The middle housing of a model servo carries motor and sensor below, gears above. Origin: centre of the servo's underside; y along, z up.

- Upper housing: seam z 23.8, 40.4 x 19.8 mm. Cover: seam z 2. Four 2 mm screws pass at x ±7.7, y ±18.
- Motor, y -9.9: 17 x 17, front z 20.3, boss 5 x 1, M1.6 screws at x ±5.2; pinion 3.84 across, to z 23.9.
- Sensor, y 10.2: 11 square, 5.5 high, face z 20.5, neck 4.6, shaft 3.
- Pins 1.5: y -0.9 from z 20.8; y -10.35 from z 25. Axes within 0.1 diameter.
- Gear on the first pin: 15.4 across, underside z 22.35 (hub z 22.55), lowered from above.
- Gear on the second: underside z 23.85, 16.3 across, hollow 7.4 wide up to z 27.35.
- Output bush, y 10.2: bore 5, z 24.7 to 27.7; 108 N sideways.
- Board: 17 x 0.8, y -18.6 to 17.6, underside z 2.5, pressed up by the cover.
- Lead grommet: +y wall, 5.6 wide, z 2 to 5.2.
- 60,000 a year.

The lower supports of motor, gears and output should sit in one piece, so I mould deck, pin seats, motor pilot and output journal together in PA6-GF30.

The motor's boss enters a 5.04 mm pilot. The second pin stands above the pinion, so a hood covers the pinion and carries a post for the pin. Both are cut flat 7.88 mm from the first pin, which lets the 15.4 mm gear pass with 0.2 mm to spare.

Each pin is pressed between three small ribs, 0.04 mm tight, because a full bore would need a finer size to hold as lightly.

The journal is 4.93 mm across and hollow for the sensor's shaft. 108 N acting 1.5 mm above its foot bends it to about 17 MPa, and the wider foot to about 19 MPa at the deck. The foot has a flat, or only 0.03 mm would separate it from the first gear.

Two clips hold the sensor up, and ribbed fences square it. Windows in the deck over the barbs let the mould form them without slides. A bulkhead and two ledges stop the board from above.

The part in CadQuery (millimetres):

```python
"""Middle case."""

import math
import cadquery as cq

CASE_L = 40.4
CASE_W = 19.8
CORNER_R = 1
DRAFT = 0.5
SEAM_Z = 23.8
COVER_H = 2
WALL = 1
SIDE_WALL = 1.35
LIP_T, LIP_H, LIP_PLAY, LIP_GAP = 0.8, 0.7, 0.05, 6.4
SCREW_X, SCREW_Y, POST_R = 7.7, 18, 2.1
SCREW_CLEAR_D = 2.2
LEAD_IN = 0.3
INSIDE_R = 0.3
SEAT_PLAY = 0.1  # on the diameter or width
CRUSH_R = 0.4
CRUSH_BITE = 0.04
PIN_BITE = 0.02
PIN_RIBS = 3
PIN_RIB_R = 0.15
MESH_1, MESH_2 = (0.3, 10, 50, 0.4, 20, 0.2), (0.3, 10, 53, 0.4, 20, 0.15)
MESH_4 = (0.6, 10, 27, 0.2, 25, 0.1)
OUTPUT_Y = 10.2
MIDDLE_Y = OUTPUT_Y - MESH_4[0] * (MESH_4[1] + MESH_4[2]) / 2
MOTOR_Y = MIDDLE_Y - MESH_1[0] * (MESH_1[1] + MESH_1[2]) / 2
SECOND_Y = MIDDLE_Y - MESH_2[0] * (MESH_2[1] + MESH_2[2]) / 2  # a little beyond the motor, so that gear 1 drops past the short pin's post
DECK_Z, DECK_T, END_FLOAT = 21.8, 1.3, 0.1
GEAR_GAP = 0.5
RIM_GAP = 0.3
FACE_PLAY = 0.05
PIN_D = 1.5
PIN_BOSS_D = 3.5
BORE_CHAMFER = 0.15
LONG_PIN_Z = 20.8
SHORT_PIN_Z = 25
PIN_SEAT_PLAY = 0.04
HOOD_R, HOOD_GAP, HOOD_CEILING_Z, HOOD_POST_R, HOOD_POST_Z, POCKET_R = 3.3, 0.2, 24.3, 1.9, 27.3, 2.25
WHEEL_1_RECESS = 0.2
GEAR_1_Z = DECK_Z + GEAR_GAP + FACE_PLAY
JOURNAL_D, JOURNAL_PLAY, JOURNAL_FOOT_R, JOURNAL_FLAT, OUTPUT_FLOAT = 5, 0.07, 3.4, 2.9, 0.2  # the journal's insert is lapped to size on trial shots
BUSH_L = 3
BUSH_Z = 24.7
JOURNAL_TOP_Z = BUSH_Z + BUSH_L - OUTPUT_FLOAT - END_FLOAT
BOARD_T = 0.8
BOARD_Z = 2.5
MOTOR_L = 17
MOTOR_BOSS_D = 5
MOTOR_BOSS_H = 1
MOTOR_SCREW_X = 5.2
MOTOR_CLEAR_D = 1.8
MOTOR_SEAT_W = 4
MOTOR_SEAT_D = 8
WELL_D = 17.3
PILOT_PLAY = 0.04
MOTOR_Z = BOARD_Z + BOARD_T + MOTOR_L
POT_W = 11
POT_H = 5.5
POT_BUSH_D = 4.6
POT_BUSH_H = 1.5
POT_SHAFT_D = 3
CLIP_W, CLIP_T, CLIP_BARB, CLIP_RELEASE, CLIP_NOSE, CLIP_WINDOW, CLIP_PLAY = 3, 0.8, 0.35, 0.2, 1.6, 1.4, 0.05
FENCE_L, FENCE_H, BULKHEAD_T, LEDGE_Y, LEDGE_OUT = 8, 2.5, 1.2, 13.5, 1
BULKHEAD_Y = MOTOR_Y + (WELL_D + BULKHEAD_T) / 2 + END_FLOAT
POT_Z = DECK_Z - DECK_T
BARB_Z = POT_Z - POT_H - CLIP_PLAY
NOTCH_W = 5.6
NOTCH_TOP_Z = 5.2
CORNERS = [(sx * SCREW_X, sy * SCREW_Y) for sx in (1, -1) for sy in (1, -1)]


def level(z, y=0):
    return cq.Workplane("XY", origin=(0, y, z))


def upright(y):
    return cq.Workplane("XZ", origin=(0, y, 0))


def lean(height, angle=DRAFT):
    """How far a face at that angle moves sideways over a height."""
    return height * math.tan(math.radians(angle))


def tip_radius(module, teeth, shift):
    return module * (teeth / 2 + 1 + shift)


def wheel_radius(mesh):
    module, _, teeth, shift, *_ = mesh
    return tip_radius(module, teeth, -shift)


def room_block(z, width, length, height, angle=0):
    """A room in the case, with a screw post in each corner."""
    posts = (
        level(z + height)
        .rarray(2 * (SCREW_X + POST_R), 2 * (SCREW_Y + POST_R), 2, 2)
        .rect(2 * POST_R, 2 * POST_R)
        .offset2D(POST_R)
        .extrude(-height, taper=angle)
    )
    return level(z).rect(width, length).extrude(height, taper=angle).cut(posts)


def lip_outline(width, length):
    """Straight lips inside a wall, which stop short of the screw posts and give way to the second wheel."""
    return (
        cq.Sketch()
        .rarray(width - 2 * LIP_PLAY - LIP_T, 1, 2, 1)
        .rect(LIP_T, 2 * (SCREW_Y - POST_R - LEAD_IN))
        .reset()
        .rarray(1, length - 2 * LIP_PLAY - LIP_T, 1, 2)
        .rect(2 * (SCREW_X - POST_R - LEAD_IN), LIP_T)
        .reset()
        .push([(0, SECOND_Y)])
        .rect(CASE_W, LIP_GAP, mode="s")
        .rect(LIP_GAP, CASE_W, mode="s")
        .reset()
    )


def flatted_boss(y, radius, flat_y, height, angle=DRAFT):
    """A drafted round boss on the deck, with a flat on one side."""
    middle_y = flat_y + math.copysign(CASE_W / 2, y - flat_y)
    flat = level(DECK_Z, middle_y).rect(CASE_W, CASE_W).extrude(height, taper=angle)
    return level(DECK_Z, y).circle(radius).extrude(height, taper=angle).intersect(flat)


def pinion_pocket():
    """The motor's pilot hole in the deck, and the room for its pinion under the hood."""
    r, pilot_z = (MOTOR_BOSS_D + PILOT_PLAY) / 2, MOTOR_Z + MOTOR_BOSS_H + 0.1
    return (
        upright(MOTOR_Y)
        .polyline([(0, MOTOR_Z), (r + LEAD_IN, MOTOR_Z), (r, MOTOR_Z + LEAD_IN), (r, pilot_z), (POCKET_R, HOOD_CEILING_Z), (0, HOOD_CEILING_Z)])
        .close()
        .revolve(360, (0, 0, 0), (0, 1, 0))
    )


def pot_clips():
    """Two clips under the deck. Their barbs slope both ways, so that a push on the potentiometer's shaft frees it."""
    x, tip_z = (POT_W + SEAT_PLAY) / 2, BARB_Z - CLIP_RELEASE
    sides = level(POT_Z, OUTPUT_Y).rect(CASE_W, CLIP_W).extrude(BARB_Z - CLIP_NOSE - POT_Z, taper=DRAFT)
    return (
        upright(OUTPUT_Y)
        .polyline([(x, POT_Z), (x, BARB_Z), (x - CLIP_BARB, tip_z), (x - CLIP_BARB, tip_z - 0.3), (x + 0.1, BARB_Z - CLIP_NOSE), (x + CLIP_T, BARB_Z - CLIP_NOSE), (x + CLIP_T + 0.1, POT_Z)])
        .close()
        .extrude(CLIP_W / 2, both=True)
        .mirror("YZ", union=True)
        .intersect(sides)
    )


def clip_windows():
    """The windows in the deck over the barbs of the potentiometer's clips, down to the barbs."""
    x, tip_z = (POT_W + SEAT_PLAY) / 2, BARB_Z - CLIP_RELEASE
    spread = lean(DECK_Z - BARB_Z)
    height = DECK_Z - tip_z
    sides = level(DECK_Z, OUTPUT_Y).rect(CASE_W, CLIP_W + 0.4 + 2 * lean(height)).extrude(-height, taper=DRAFT)
    return (
        upright(OUTPUT_Y)
        .polyline([(x + spread, DECK_Z), (x - CLIP_WINDOW - spread, DECK_Z), (x - CLIP_WINDOW, tip_z), (x - CLIP_BARB, tip_z), (x, BARB_Z)])
        .close()
        .extrude(CLIP_W, both=True)
        .mirror("YZ", union=True)
        .intersect(sides)
    )


def grommet_notch():
    """The grommet's notch in the end wall."""
    half = NOTCH_W / 2
    foot = half + lean(NOTCH_TOP_Z - COVER_H, 1)
    return (
        upright(CASE_L / 2)
        .polyline([(-foot, COVER_H), (foot, COVER_H), (half, NOTCH_TOP_Z), (-half, NOTCH_TOP_Z)])
        .close()
        .extrude(SIDE_WALL + 0.1)
        .edges("|Y and >Z")
        .fillet(0.8)
    )


under_z, ledge_z = DECK_Z - DECK_T, BOARD_Z + BOARD_T
room_w, room_l = CASE_W - 2 * SIDE_WALL, CASE_L - 2 * SIDE_WALL
spread = lean(under_z - COVER_H)

# room for motor, sensor and board
room = (
    room_block(COVER_H, room_w + 2 * spread, room_l + 2 * spread, under_z - COVER_H, DRAFT)
    .faces(">Z")
    .edges()
    .fillet(INSIDE_R)
)

# Shell, widest at the upper seam
case = (
    level(SEAM_Z)
    .rect(CASE_W - 2 * CORNER_R, CASE_L - 2 * CORNER_R)
    .offset2D(CORNER_R)
    .extrude(COVER_H - SEAM_Z, taper=DRAFT)
    .cut(room)
)

# Sunk gear deck, and the lips that locate the top case; both give way to the second wheel
inset = 2 * (WALL + LIP_PLAY + LIP_T)
case = case.cut(room_block(DECK_Z, CASE_W - inset, CASE_L - inset, SEAM_Z - DECK_Z))
case = case.cut(level(DECK_Z, SECOND_Y).circle(wheel_radius(MESH_2) + RIM_GAP).extrude(SEAM_Z - DECK_Z))
case = case.union(level(SEAM_Z).placeSketch(lip_outline(CASE_W - 2 * WALL, CASE_L - 2 * WALL)).extrude(LIP_H, taper=5))

# Motor well: bulkhead and seat; ledges for the board
case = case.union(level(under_z, BULKHEAD_Y).rect(CASE_W - WALL - 0.2, BULKHEAD_T).extrude(ledge_z - under_z, taper=DRAFT))
case = case.union(
    level(under_z, LEDGE_Y)
    .rarray(room_w + 2 * spread - LEDGE_OUT + 0.4, 1, 2, 1)
    .rect(LEDGE_OUT + 0.8, BULKHEAD_T)
    .extrude(ledge_z - under_z, taper=DRAFT)
)
seat_h = MOTOR_Z - under_z
case = case.union(level(under_z, MOTOR_Y).slot2D(2 * MOTOR_SCREW_X + MOTOR_SEAT_W, MOTOR_SEAT_W).extrude(seat_h))
case = case.union(level(under_z, MOTOR_Y).circle(MOTOR_SEAT_D / 2).extrude(seat_h))
case = case.union(level(under_z, MIDDLE_Y).circle(PIN_BOSS_D / 2).extrude(seat_h))  # floor of the long pin's socket
case = case.cut(
    level(COVER_H, MOTOR_Y)
    .circle(WELL_D / 2 + lean(MOTOR_Z - COVER_H))
    .extrude(MOTOR_Z - COVER_H, taper=DRAFT)
)

# Hood over the pinion, with the post of the short pin; both stand clear of the first wheel's way down
hood_face_y = MIDDLE_Y - wheel_radius(MESH_1) - HOOD_GAP
for radius, top in ((HOOD_R, SHORT_PIN_Z), (HOOD_POST_R, HOOD_POST_Z)):
    case = case.union(flatted_boss(SECOND_Y, radius, hood_face_y, top - DECK_Z))
case = case.cut(pinion_pocket())
case = case.cut(
    level(DECK_Z, MOTOR_Y)
    .rarray(2 * MOTOR_SCREW_X, 1, 2, 1)
    .circle(MOTOR_CLEAR_D / 2)
    .extrude(MOTOR_Z - DECK_Z)
)

# Thrust boss of gear 1, and the ribbed press seats of both pins
thrust_z, seat_r = GEAR_1_Z + WHEEL_1_RECESS - FACE_PLAY, PIN_D / 2 - PIN_BITE
case = case.union(level(DECK_Z, MIDDLE_Y).circle(PIN_BOSS_D / 2).extrude(thrust_z - DECK_Z))
for y, top, floor in ((MIDDLE_Y, thrust_z, LONG_PIN_Z), (SECOND_Y, HOOD_POST_Z, SHORT_PIN_Z)):
    ribs = level(floor, y).polarArray(seat_r + PIN_RIB_R, -90, 360, PIN_RIBS).circle(PIN_RIB_R).extrude(top - floor)
    case = case.cut(level(floor, y).circle((PIN_D + PIN_SEAT_PLAY) / 2).extrude(top - floor).cut(ribs))
    case = case.cut(cq.Workplane(obj=cq.Solid.makeCone(seat_r, seat_r + BORE_CHAMFER, LEAD_IN, cq.Vector(0, y, top - LEAD_IN))))

# Hollow journal for the output's bush; a flat on its foot lets gear 1 pass
case = case.union(flatted_boss(OUTPUT_Y, JOURNAL_FOOT_R, OUTPUT_Y - JOURNAL_FLAT, BUSH_Z - OUTPUT_FLOAT - DECK_Z, 1))
case = case.union(
    level(DECK_Z, OUTPUT_Y)
    .circle((JOURNAL_D - JOURNAL_PLAY) / 2)
    .extrude(JOURNAL_TOP_Z - DECK_Z)
    .faces(">Z")
    .edges()
    .chamfer(LEAD_IN)
)
r, step_z = (POT_BUSH_D + SEAT_PLAY) / 2, POT_Z + POT_BUSH_H + 0.1
case = case.cut(
    upright(OUTPUT_Y)
    .polyline([(0, POT_Z), (r + LEAD_IN, POT_Z), (r, POT_Z + LEAD_IN), (r, step_z - 0.5), (POT_SHAFT_D / 2 + 0.2, step_z + 0.3), (POT_SHAFT_D / 2 + 0.12, BUSH_Z + BUSH_L), (0, BUSH_Z + BUSH_L)])
    .close()
    .revolve(360, (0, 0, 0), (0, 1, 0))
)

# Two ribbed fences square the potentiometer, and two clips hold it up
case = case.union(
    level(under_z, OUTPUT_Y)
    .rarray(1, POT_W + 2 * SEAT_PLAY + WALL, 1, 2)
    .rect(FENCE_L, WALL)
    .extrude(-FENCE_H, taper=1)
)
case = case.union(
    level(under_z, OUTPUT_Y)
    .rarray(FENCE_L - 4 * CRUSH_R, POT_W + 2 * (CRUSH_R - CRUSH_BITE), 2, 2)
    .circle(CRUSH_R)
    .extrude(-FENCE_H, taper=1)
)
case = case.union(pot_clips())
case = case.cut(clip_windows())

# Screw holes and the grommet's notch
case = case.cut(
    level(SEAM_Z)
    .pushPoints(CORNERS)
    .circle(SCREW_CLEAR_D / 2 + lean(SEAM_Z - COVER_H))
    .extrude(COVER_H - SEAM_Z, taper=DRAFT)
)
case = case.cut(grommet_notch())

result = case
```
